Each channel of a twelve-channel pipette needs a cylinder that ends in a nozzle for a disposable tip: 96,000 a year, spaced 9 mm apart. Heights are from the nozzle's end.
- Tip: its inner shoulder stops on the nozzle's end. A 3.25 mm land seals at 0.95 mm. Its bore is 3.8 mm up to 10 mm, then 5.6 mm up to 17 mm. It goes on with 9 N and comes off with 4.5 N.
- A stripper plate with 6 mm holes slides between 8 and 20 mm.
- Piston: 1.6 mm, its end moving between 28.5 and 14.7 mm. It must not touch the wall.
- Seal: flange 4.4 mm across and 1.6 mm thick when squeezed, with a tapered skirt 3.4 mm wide and 1.2 mm long below.
- Retainer above the seal: plug 4.65 mm across, 1.6 mm long, with a 6.6 mm flange whose underside is at 35 mm.
- Two split ribs hold the cylinder at 25.5 to 27 mm and 29.5 to 31.3 mm, bored 5.5 to 5.6 mm. The upper one opens into a cone at 31 mm. Above them a shelf, its underside at 36 mm, stops the retainer's flange, which is 1 mm thick.
- Inside: water and ethanol vapour.

At 96,000 a year this is a moulding. PVDF resists water and ethanol. The part is moulded along its axis, so no parting line crosses the sealing band.

The band is 3.3 mm across, from 0.8 to 1.1 mm, and stretches the tip's land by 0.05 mm. Below it a cone leads the tip on. Above, the nozzle widens only to 3.6 mm, and the 5.3 mm shank starts at 10.3 mm, clear of the tip and the stripper. The end face takes 9 N on 3.5 mm², about 2.5 MPa.

The seal stands still and the piston displaces its own volume, so the bore needs no accuracy. It runs from 1.9 to 2.24 mm with draft, at least 0.15 mm clear of the piston, and starts at 13.5 mm, below the piston's lowest point. The seal's seat is 3.2 mm deep: 1.6 for the flange and 1.6 for the plug, which is pressed into 4.6 mm. The shank is 0.08 mm over the ribs' bores, and a cone under the 6.6 mm top wedges it upwards, until the retainer's flange meets the shelf, which takes the tip's 9 N.

The part in CadQuery (millimetres):

```python
"""Cylinder."""

import cadquery as cq

NOZZLE_END, BAND_D, BAND_Z, NOZZLE_D, NOZZLE_L, SHANK_D, SHANK_TOP_D = 2.6, 3.3, (0.8, 1.1), 3.6, 10.3, 5.3, 5.7
FLANGE_D, FLANGE_Z, FLANGE_CONE, CYLINDER_L, AIRWAY_D, BORE_D, BORE_Z = 6.6, 31, 0.45, 35, 1.3, 2, 13.5
GLAND_D = 4.6
GLAND_Z = 31.8
SKIRT_ROOM_D = 3.5
SKIRT_L = 1.2


def spun(*points):
    """Revolves an outline of (radius, z) about Z."""
    return cq.Workplane("XZ").polyline(points).close().revolve(360, (0, 0), (0, 1))


gland, room, throat = GLAND_D / 2, SKIRT_ROOM_D / 2, GLAND_Z - SKIRT_L - 0.3

result = spun(
    (AIRWAY_D / 2 + 0.1, 0), (NOZZLE_END / 2, 0), (BAND_D / 2, BAND_Z[0]), (BAND_D / 2, BAND_Z[1]), (NOZZLE_D / 2, NOZZLE_L), (SHANK_D / 2, NOZZLE_L),
    (SHANK_TOP_D / 2, FLANGE_Z), (FLANGE_D / 2, FLANGE_Z + FLANGE_CONE), (FLANGE_D / 2 + 0.04, CYLINDER_L), (gland + 0.2, CYLINDER_L), (gland, CYLINDER_L - 0.3),
    (gland, GLAND_Z), (room, GLAND_Z), (BORE_D / 2 + 0.3, throat), (BORE_D / 2 + 0.12, throat - 0.3), (BORE_D / 2 - 0.05, BORE_Z), (AIRWAY_D / 2 - 0.04, BORE_Z - 0.5),
)
```
